This beam holds the four lower wheels of one rubber track on a slope mower. 1,200 are needed a year.

x runs forward, z up from the ground.
- End wheels: 120 mm diameter, 92 mm over the rims, axles at z 94. The rear one is at x -373, and the front one must slide from x 338 to 379 to tension the track. M10 bolts enter their axles from outside.
- Middle wheels: 92 mm diameter, axles at x -143 and 127, z 80, with M16 ends. They should come out downward.
- Every wheel with its spacers is 116 mm wide.
- The track's inside face lies at z 34, with guide teeth 24 mm high within 30 mm of the middle.
- Four brackets hold the beam from the machine's side, at x -185, -50, 80 and 250.
- Any wheel may take 4 kN in a bump.

The wheels need support on both sides, and the guide teeth need a free lane between. An inverted channel gives both. It is cut from 5 mm S235 and folded, 117 ± 0.5 mm wide inside and 94 mm deep, with its lower edge 20 mm above the track's inside face. A width of 116 mm would leave the 116 mm wheels no play for paint or an uneven fold; the axles' bolts and nuts draw the flanges onto the spacers. The extra width brings the beam's flank 0.5 mm nearer the machine, so the brackets' designer is asked to cut each bracket back by 0.5 mm where it meets that flank.

The end wheels stand higher than the web, so the web is notched round them. Each notch leaves a strip of web only 15.5 mm wide beside the fold, too narrow to rest on the die for 5 mm sheet, so a notched blank would not fold true. The notches are therefore cut after folding, which costs each beam a second set-up. Slots 11 mm wide let the front axle slide. The middle axles sit in 16.4 mm slots open at the bottom, so a wheel drops out once its nuts are loose.

Those slots leave the weakest section, with 60 mm of flange. A 4 kN bump on the rear wheel acts 188 mm behind the nearest bracket: 752 N m there, about 520 N m at the slot. With a section modulus of 9,200 mm³ that is 56 MPa.

The model, in build123d:

```python
"""Track beam."""

from itertools import combinations
from math import acos, atan2, cos, degrees, hypot, radians, sin, tan
from build123d import *

RIGHT, LEFT = SIDES = (-1, 1)
BAND = 17
LUG = 17
IDLER_R, ROLLER_R = 60, 46
IDLER_X, ROLLER_X = (-373, 364), (-143, 127)  # axles of the end wheels (idlers) and the middle wheels (rollers); the front idler slides
IDLER_Z, ROLLER_Z = BAND + LUG + IDLER_R, BAND + LUG + ROLLER_R
RIM_OUT = 46
BEAM_T, BEAM_HALF, BEAM_TOP, BEAM_END_R = 5, 63.5, 148, 40  # 117 +/- 0.5 wide inside, for wheels of 116
BEAM_WEB, BEAM_NOTCH, BEAM_NOSE = (-360, 340), (-310, 292), 366
BEAM_IN = BEAM_HALF - BEAM_T
TENSION_SLOT = (338, 379)
CLEAR = {3: 3.4, 4: 4.5, 5: 5.5, 6: 6.6, 8: 9, 10: 11, 12: 13}
UP = (Align.CENTER, Align.CENTER, Align.MIN)


def polar(length, angle):
    return length * cos(radians(angle)), length * sin(radians(angle))


def seat(at, axis, x=None):
    """Where a part bears: its own z points along axis."""
    return Location(Plane(origin=at, x_dir=x, z_dir=axis))


def upright(x, y, z):
    """A flat piece stood along the machine: its own y is up."""
    return Pos(x, y, z) * Rot(90, 0, 0)


def flipped(corners):
    return [(x, -y, *rest) for x, y, *rest in corners]


def both_sides(half):
    return [*half, *reversed(flipped(half))]


def lap(*wheels):
    """The taut line round circles (x, y, radius), given anticlockwise."""
    pairs = list(zip(wheels, wheels[1:] + wheels[:1]))
    leave = [degrees(atan2(b[1] - a[1], b[0] - a[0]) - acos((a[2] - b[2]) / hypot(b[0] - a[0], b[1] - a[1]))) for a, b in pairs]
    edges = []
    for (a, b), start, end in zip(pairs, leave[-1:] + leave, leave):
        rim = lambda wheel, angle: Vector(wheel[:2]) + Vector(polar(wheel[2], angle))
        edges += [Edge.make_three_point_arc(rim(a, start), rim(a, start + (end - start) % 360 / 2), rim(a, end)), Edge.make_line(rim(a, end), rim(b, end))]
    return Wire(edges)


def facet(corners):
    """A flat face through corners (x, y, z); a fourth number rounds that corner."""
    face = Face(Wire.make_polygon([Vector(*c[:3]) for c in corners]))
    for c in corners:
        if len(c) == 4:
            face = face.fillet_2d(c[3], [face.vertices().sort_by_distance(c[:3])[0]])
    return face


def holes(places, d, depth=8):
    with Locations(*places):
        Hole(d / 2, depth)


def rod(d, start, end, mode=Mode.ADD):
    way = Vector(end) - Vector(start)
    with Locations(seat(start, way)):
        Cylinder(d / 2, way.length, align=UP, mode=mode)


def block(x, y, z, round_by=0, along=Axis.Z, mode=Mode.ADD):
    """A box between two values on each axis, with its edges along one axis rounded."""
    box = Solid.make_box(x[1] - x[0], y[1] - y[0], z[1] - z[0], Plane((x[0], y[0], z[0])))
    add(box.fillet(round_by, box.edges().filter_by(along)) if round_by else box, mode=mode)


def slot(place, a, b, width, depth=8):
    """A round-ended slot from a to b on the face at place."""
    extrude(place * Face(lap((*a, width / 2), (*b, width / 2))), depth, both=True, mode=Mode.SUBTRACT)


def folded(t, r, *facets, corners=()):
    """Sheet of thickness t behind flat facets, bent to the inside radius r wherever two share an edge, with reliefs.
    The first facet runs anticlockwise seen from outside; each further one joins an earlier one. corners: where several bends meet in a relief hole."""
    rings = [[Vector(*c[:3]) for c in f] for f in facets]
    faces, bends = [facet(f) for f in facets], []
    sides = lambda ring: zip(ring, ring[1:] + ring[:1])
    normal = lambda ring: sum((a.cross(b) for a, b in sides(ring)), Vector()).normalized()
    for i, j in sorted(combinations(range(len(facets)), 2), key=lambda pair: pair[1]):
        for (a, b), (c, d) in ((p, q) for p in sides(rings[i]) for q in list(sides(rings[j]))):
            way = (b - a).normalized()
            spans = [(0, (b - a).length), sorted((p - a).dot(way) for p in (c, d))]
            start, end = max(s[0] for s in spans), min(s[1] for s in spans)
            if end - start < t or any((p - a).cross(way).length > 0.001 for p in (c, d)):
                continue
            if (d - c).dot(way) > 0:
                rings[j].reverse()
            inward = normal(rings[i]).cross(way), way.cross(normal(rings[j]))
            angle, ridge = normal(rings[i]).get_angle(normal(rings[j])), normal(rings[i]).dot(inward[1]) < 0
            setback = (r + t * ridge) * tan(radians(angle / 2))
            for k, across, span in zip((i, j), inward, spans):
                strip = lambda u, v, depth: facet([tuple(a + way * p + across * q) for p, q in ((u, -1), (v, -1), (v, depth), (u, depth))])
                reliefs = [strip(u, u + t, setback + t / 2) for u, room in ((start - t, start - span[0]), (end, span[1] - end)) if room > t + 0.01]
                faces[k] = faces[k].cut(strip(start - t, end + t, setback), *reliefs).faces().sort_by(SortBy.AREA)[-1]
            bends.append((i, j, a, way, inward, setback, angle, ridge, start, end))
            break
    for corner in corners:
        faces = [face.cut(Face(Wire.make_circle(3 * t, Plane(corner, z_dir=normal(ring))))).face() if Vector(corner) in ring else face for face, ring in zip(faces, rings)]
    solids = [Solid.extrude(face, normal(ring) * -t) for face, ring in zip(faces, rings)]
    for i, j, a, way, inward, setback, angle, ridge, start, end in bends:
        for k, across in zip((i, j), inward):
            on_line = [(Vector(v) - a).dot(way) for v in faces[k].vertices() if abs((Vector(v) - a).dot(across) - setback) < 0.001]
            start, end = max(start, min(on_line)), min(end, max(on_line))
        out, root = normal(rings[i]), a + inward[0] * setback
        section = facet([tuple(root + way * u - out * v) for u, v in ((start, 0), (end, 0), (end, t), (start, t))])
        solids.append(Solid.revolve(section, angle, Axis(root - out * (r + t), way) if ridge else Axis(root + out * r, -way)))
    add(solids[0].fuse(*solids[1:]) if bends else solids[0])


low, flank = IDLER_Z - BEAM_END_R, BEAM_TOP - 2 * BEAM_T - 4
side = [(BEAM_WEB[0], BEAM_TOP), (BEAM_WEB[0], flank), (IDLER_X[0], flank), (IDLER_X[0], low), (BEAM_NOSE, low), (BEAM_NOSE, flank), (BEAM_WEB[1], flank), (BEAM_WEB[1], BEAM_TOP)]
with BuildPart() as beam:
    folded(BEAM_T, BEAM_T, both_sides([(x, BEAM_HALF, BEAM_TOP) for x in BEAM_WEB[::-1]]), *[[(x, s * BEAM_HALF, z) for x, z in side] for s in SIDES])
    for s in SIDES:
        for x in (IDLER_X[0], BEAM_NOSE):
            rod(2 * BEAM_END_R, (x, s * BEAM_IN, IDLER_Z), (x, s * BEAM_HALF, IDLER_Z))
    for x in ((BEAM_WEB[0] - 10, BEAM_NOTCH[0]), (BEAM_NOTCH[1], BEAM_WEB[1] + 10)):  # room for the idlers, cut after folding
        block(x, (-RIM_OUT - 2, RIM_OUT + 2), (flank, BEAM_TOP + 1), 4, mode=Mode.SUBTRACT)
    holes([upright(IDLER_X[0], 0, IDLER_Z)], CLEAR[10], BEAM_HALF)
    holes([upright(-229, 0, 75)], 6.6, BEAM_HALF)
    slot(upright(0, 0, IDLER_Z), (TENSION_SLOT[0], 0), (TENSION_SLOT[1], 0), CLEAR[10], BEAM_HALF)
    for x in ROLLER_X:  # open below, so that a roller drops out
        slot(upright(x, 0, 0), (0, ROLLER_Z), (0, 0), 16.4, BEAM_HALF)

result = beam.part
```
